A battery robot's control gear needs a floor that can be fitted out on the bench and lifted in whole.

- Datum: the cart's centre line, and the front face of the first frame tube.
- It rests on three level tubes, 30 mm wide, with middles at 15, 535 and 910 mm. Each has M5 threads at ±165 mm.
- Side walls' feet begin at ±188 mm.
- A battery strap's foot, 30 mm wide, lies on the centre line up to 24 mm.
- Between the second and third tubes a motor's release gear stands 9 mm above the tubes, within 100 mm of the centre line.
- A mast's foot stands on the third tube from 910 mm back, within 100 mm of the centre line.
- It carries ten bought units (the largest 96 x 150 mm), an 80 x 90 mm board and a 60 mm fan that draws air from below, 3.2 kg in all. Cables run to the rear on both sides.
- A hand may lean on it with 100 N.
- 30 a year.

All units should go on before the tray enters the cart, so it is one sheet: 2 mm 5052 aluminium, laser-cut and bent, 368 mm wide and 925 mm long. That leaves 4 mm to each wall foot.

Upturned edges 20 mm high give stiffness without touching the tubes. A hand in the middle of the 520 mm span makes 100 x 520 / 4 = 13 N m. On about 480 mm³ that is 27 MPa in the edges; the sheet between them dips a few millimetres under the hand.

Behind the second tube the middle is cut away, 280 mm wide, for the motor and the mast's foot. Two arms 44 mm wide remain and carry the cables to the third tube. A notch at the front clears the strap.

The laser cuts all fixings at no extra set-up: 5.4 mm holes for clinch nuts, so no loose nuts are needed below; 4.2 mm holes for the board's stand-offs; pairs of holes for cable ties; and seven slots under the fan. Six 6.5 mm holes give the M5 screws play over the welded frame.

The model, in CadQuery:

```python
"""Electrics tray."""

import cadquery as cq

LENGTH = 1480
TUBE = 30
CROSS_Y = (340, 860, 1235)
TRAY_NUT_X = 165
TRAY_HALF, TRAY_SHEET, TRAY_ARM = 184, 2, 44
SUPPLY_X, LOGIC_X = -115, 90
MAIN_FUSE = (SUPPLY_X, 378, (60, 24, 22))
CONTACTORS = [(SUPPLY_X, y, (52, 44, 52)) for y in (430, 495)]
LIMITER = (SUPPLY_X, 536, (60, 24, 16))
FUSE_BLOCK = (SUPPLY_X, 605, (76, 100, 34))
SERVO_DRIVES = [(x, 790, (40, 110, 70)) for x in (-78, -144)]
SAFETY_RELAY = (LOGIC_X, 560, (90, 45, 100))
CONVERTER = (LOGIC_X, 640, (70, 56, 30))
COMPUTER = (LOGIC_X, 775, (96, 150, 62))
CONTROL_BOARD_AT = (LOGIC_X, 440)
CONTROL_BOARD_HOLES = (70, 80)
UNITS = [MAIN_FUSE, *CONTACTORS, LIMITER, FUSE_BLOCK, *SERVO_DRIVES, SAFETY_RELAY, CONVERTER, COMPUTER]
UNIT_EAR = 6
UNIT_HOLES = [(x + s * (size[0] / 2 + UNIT_EAR), y) for x, y, size in UNITS for s in (1, -1)]
FAN_AT = (-8, 808)
FAN_BOLTS = 50
LANE_X, TIE_PITCH = 160, 12
MIDDLE_TIES, BUS_TIES, SUPPLY_TIE = [(0, y) for y in (385, 455, 525)], [(0, 600), (0, 665)], (-28, 528)
RIGHT_TIES = [(LANE_X, y) for y in (590, 780, 970, 1160)]
LEFT_TIES, ENCODER_TIES = [(-153, y) for y in (1020, 1080)], [(-166, y) for y in (1040, 1100)]
FRONT_TIE = (-45, 365)
SIDES = (1, -1)


def span(size, middle=0):
    return middle - size / 2, middle + size / 2


def grid(across, along, middle=(0, 0)):
    return [(x, y) for x in span(across, middle[0]) for y in span(along, middle[1])]


def panel(u, v, radius):
    return (
        cq.Workplane("XY")
        .box(u[1] - u[0], v[1] - v[0], TRAY_SHEET, centered=False)
        .edges("|Z")
        .fillet(radius)
        .translate((u[0], v[0], 0))
    )


FAN_HOLES = grid(FAN_BOLTS, FAN_BOLTS, FAN_AT)


def make_electrics_tray():
    """Its two arms carry the cables past the motor. The first tube's front face is at y = 325, and the tubes' tops are at z = 0."""
    y0, y1, y2 = CROSS_Y[0] - TUBE / 2, CROSS_Y[1] + TUBE / 2, CROSS_Y[2] + TUBE / 2
    inside = (
        cq.Workplane("XY")
        .box(2 * (TRAY_HALF - TRAY_SHEET), y2 - y0, 20 - TRAY_SHEET, centered=(True, False, False))
        .edges("|Y and <Z")
        .fillet(TRAY_SHEET)
        .translate((0, y0, TRAY_SHEET))
    )
    tray = (
        cq.Workplane("XY")
        .box(2 * TRAY_HALF, y2 - y0, 20, centered=(True, False, False))
        .edges("|Y and <Z")
        .fillet(2 * TRAY_SHEET)
        .translate((0, y0, 0))
        .cut(inside)
        .cut(panel(span(2 * (TRAY_HALF - TRAY_ARM)), (y1, LENGTH), 25))
        .cut(panel(span(36), span(60, y0), 3))
    )
    tray = tray.pushPoints([(s * TRAY_NUT_X, y) for s in SIDES for y in CROSS_Y]).circle(6.5 / 2).cutBlind(TRAY_SHEET)
    tray = tray.pushPoints(UNIT_HOLES + FAN_HOLES).circle(5.4 / 2).cutBlind(TRAY_SHEET)
    for k in range(-3, 4):
        tray = (
            tray.pushPoints([(FAN_AT[0] + 7.5 * k, FAN_AT[1])])
            .slot2D(54 - 2.5 * k * k, 4.5, 90)
            .cutBlind(TRAY_SHEET)
        )
    tray = tray.pushPoints(grid(*CONTROL_BOARD_HOLES, CONTROL_BOARD_AT)).circle(4.2 / 2).cutBlind(TRAY_SHEET)
    ties = [*MIDDLE_TIES, *BUS_TIES, SUPPLY_TIE, *RIGHT_TIES, *LEFT_TIES, *ENCODER_TIES]
    tie_holes = [(u, y) for x, y in ties for u in span(TIE_PITCH, x)]
    tie_holes += [(FRONT_TIE[0], v) for v in span(TIE_PITCH, FRONT_TIE[1])]
    return tray.pushPoints(tie_holes).circle(5.5 / 2).cutBlind(TRAY_SHEET)


result = make_electrics_tray()
```
